An operator sets the lean of a hanging test dummy by hand, and this part locks it. It works in an M16 thread through a 20 mm bar; 5 mm beyond the bar's inner face lies a fixed cheek, 20 mm thick, with a row of 12 mm holes. The part must enter one of them, take out the play, and withdraw again without tools. When the dummy is pushed, the cheek loads it sideways with up to 3 kN. The dummy's padding stands out 90 mm beyond the bar's outer face, and the hand has to reach past it. Some 50 are needed a year, used indoors.

One turned bar does three jobs. An 11.9 mm point, 12 mm long, enters the hole and sets the angle. Behind it, the end of the M16 thread meets the cheek and presses it away from the bar, which takes the play out. The grip behind is 20 mm thick.

The thread and the groove behind it are 27 mm long together: 20 for the bar, 5 for the gap, and 2 so that the grip never touches the bar before the thread presses. Six and a half turns free the point.

The groove, 13 mm in diameter and 5 mm wide, lies against the grip and lets the handle press. No tool cuts a thread to full depth right up to a thicker grip: about the last 4 mm, two pitches, would stay shallow, and only 2 mm of them would stand clear of the bar. They would jam in it some 2 mm before the thread's end meets the cheek. With the groove, 17 mm of thread still hold in the bar. They take the push on the dummy, so it doesn't bend the groove behind them.

3 kN at the middle of the point, 11 mm from the bar, bends the thread's 13.5 mm core with 33 N m, or about 135 MPa. Free-cutting 11SMnPb30 bears that and turns quickly. The pressing ring is only about 1 mm wide, so it should be tightened by hand, never with a tube.

The grip is 178 mm long and ends well outside the padding. An 8 mm hole near its end takes a cross pin to turn it by. The finish is blackened.

CAD program (FreeCAD, mm):

```python
"""Handle."""

import FreeCAD as App
import Part
from FreeCAD import Vector

YOKE = (90, 230, 60)
INDEX_D = 12
INDEX_CHEEK = 20  # thickness
BAR_T = 20
BAR_SPAN = 280
HANDLE_TAP = 16  # thread diameter
HANDLE_POINT, HANDLE_STAND, HANDLE_LENGTH, CROSS_PIN = 12, 2, 178, (8, 60)
HANDLE_THREAD = HANDLE_STAND + BAR_T + (BAR_SPAN - YOKE[1]) / 2 - INDEX_CHEEK
HANDLE_GROOVE = (13, 5)  # diameter and width; the thread runs out in it, so that no shallow turns jam in the bar

start = -HANDLE_POINT - HANDLE_THREAD
edge = 1
point_r = (INDEX_D - 0.1) / 2
thread_r = HANDLE_TAP / 2
groove_r = HANDLE_GROOVE[0] / 2
grip_r = 20 / 2

# corners (radius, level)
corners = [
    (0, start),
    # point
    (point_r - edge, start),
    (point_r, start + edge),
    (point_r, -HANDLE_THREAD),
    # thread
    (thread_r - edge, -HANDLE_THREAD),
    (thread_r, -HANDLE_THREAD + edge),
    (thread_r, -HANDLE_GROOVE[1] - edge),
    (thread_r - edge, -HANDLE_GROOVE[1]),
    # groove
    (groove_r, -HANDLE_GROOVE[1]),
    (groove_r, 0),
    # grip
    (grip_r - edge, 0),
    (grip_r, edge),
    (grip_r, HANDLE_LENGTH - edge),
    (grip_r - edge, HANDLE_LENGTH),
    (0, HANDLE_LENGTH),
]
profile = Part.makePolygon([Vector(r, 0, z) for r, z in corners + corners[:1]])
body = Part.Face(profile).revolve(Vector(0, 0, 0), Vector(0, 0, 1), 360)

# cross pin
hole = Part.makeCylinder(CROSS_PIN[0] / 2, 24, Vector(0, grip_r + 1, HANDLE_LENGTH - 12), Vector(0, -1, 0))

result = body.cut(hole)
Part.show(result)
```
